On a quadcopter that crashes often, this part carries one front motor, which lifts 4 N and turns with 30 mN m, and three 1.4 mm wires that run side by side along its top. In mm from the aircraft's centre, with x outward and y to the rear, the motor stands at (72, -47) on four M2 screws on a 9 mm circle, with a 4 mm clip on its shaft that reaches 1.6 mm below its face; the root is clamped between flat plates from 42.5 mm inward of the motor, by M2 bolts at (23.4, -40.6) and (7.6, -42.3). At the root it must pass behind a 3.5 mm standoff at (12.25, -49.5), stay ahead of y = -38.9 as far out as x = 14.5, and meet its opposite number at x = 0; 2,000 are needed a year, half for each side.

Nothing here needs depth, so the arm is a flat profile, drilled and routed from 3.5 mm phenolic laminate. Being flat, it can be turned over, and one shape serves both sides.

The free part is 6.8 mm wide, which carries the three wires (4.2 mm) and leaves little in the propeller's stream. It widens to 9.2 mm at the clamp, where the bending is greatest: 4 N x 42.5 mm over 9.2 x 3.5²/6 mm³ is 9 MPa, against about 100 MPa. The motor rises about 0.6 mm at full thrust.

The outer end spreads into a pad round the four 2.2 mm motor holes. A 4.8 mm hole in its middle clears the shaft's clip. The root bends from the arm's own direction into the 8.4 mm strip between standoff and board, and stops 0.1 mm short of the centreline, so that two arms never press on each other.

CAD program (build123d, mm):

```python
"""Front arm, as it lies on the left side. The motor's axis is the origin, not the aircraft's centre; x runs outward along the arm, 7.5 degrees toward the nose, and the underside is z = 0."""

import math
from collections import namedtuple
from build123d import *

ARM_THICK = 3.5
M2_CLEAR = 2.2
Arm = namedtuple("Arm", "x y heading root bolt inner_bolt")
FRONT = Arm(72, -47, -7.5, -42.5, -49, (7.6, -42.3))
REAR = Arm(69.5, 47, 45, -60.5, -67, (5, 1.5))
ARM_HALF, ROOT_HALF, ARM_TAPER = 3.4, 4.6, 18
ARM_GAP = 0.1  # each arm root stops so far from the middle
MOTOR_CIRCLE = 9  # the standard face of a 1404 motor: 4 x M2 on a 9 mm circle
MOTOR_HOLES = [(MOTOR_CIRCLE / 2 * math.cos(math.radians(angle)), MOTOR_CIRCLE / 2 * math.sin(math.radians(angle))) for angle in range(45, 360, 90)]
CLIP_RELIEF = 4.8
BAY_FRONT, BAY_REAR = -38.9, -1.9


def from_motor(arm, x, y):
    """A point of the aircraft's plan, along and across the left arm."""
    c, s = math.cos(math.radians(arm.heading)), math.sin(math.radians(arm.heading))
    return (x - arm.x) * c + (y - arm.y) * s, (y - arm.y) * c - (x - arm.x) * s


MOTOR_PAD = [(7.6, 2.6, 2), (10.9, 5.9, 0.5), (5.8, 8.4, 2), (0, 6.5, 8), (-6.5, 8, 2), (-9.5, 4.8, 4), (-16, ARM_HALF, 12)]
ROOTS = {
    FRONT: ([(0, -47.3, 0), (14, -47.3, 5)], [(0, BAY_FRONT, 0), (16, BAY_FRONT, 2), (21, -35, 2)]),
    REAR: ([(0, BAY_REAR, 0), (14.7, BAY_REAR, 1.2), (19, -6.2, 0.6), (22.8, -6.2, 0.6)], [(0, 4.8, 0), (20.8, 4.8, 1.2)]),
}


def rounded(corners):
    """A flat outline through corners (x, y, radius)."""
    if sum(a[0] * b[1] - b[0] * a[1] for a, b in zip(corners, corners[1:] + corners[:1])) < 0:
        corners = corners[::-1]
    with BuildSketch() as outline:
        Polygon(*[corner[:2] for corner in corners], align=None)
        for x, y, radius in corners:
            if radius:
                fillet(outline.vertices().sort_by_distance((x, y, 0))[0], radius)
    return outline.sketch


arm = FRONT

ahead, behind = ([(*from_motor(arm, max(x, ARM_GAP), y), r or 0.5) for x, y, r in edge] for edge in ROOTS[arm])
edge = MOTOR_PAD + [(arm.root + ARM_TAPER, ARM_HALF, 20), (arm.root, ROOT_HALF, 1.2)]
with BuildPart() as plate:
    extrude(rounded(edge + behind[::-1] + ahead + [(x, -y, r) for x, y, r in edge[::-1]]), ARM_THICK)
    with Locations(*MOTOR_HOLES):
        Hole(M2_CLEAR / 2)
    Hole(CLIP_RELIEF / 2)
    with Locations((arm.bolt, 0), from_motor(arm, *arm.inner_bolt)):
        Hole(M2_CLEAR / 2)

result = plate.part
```
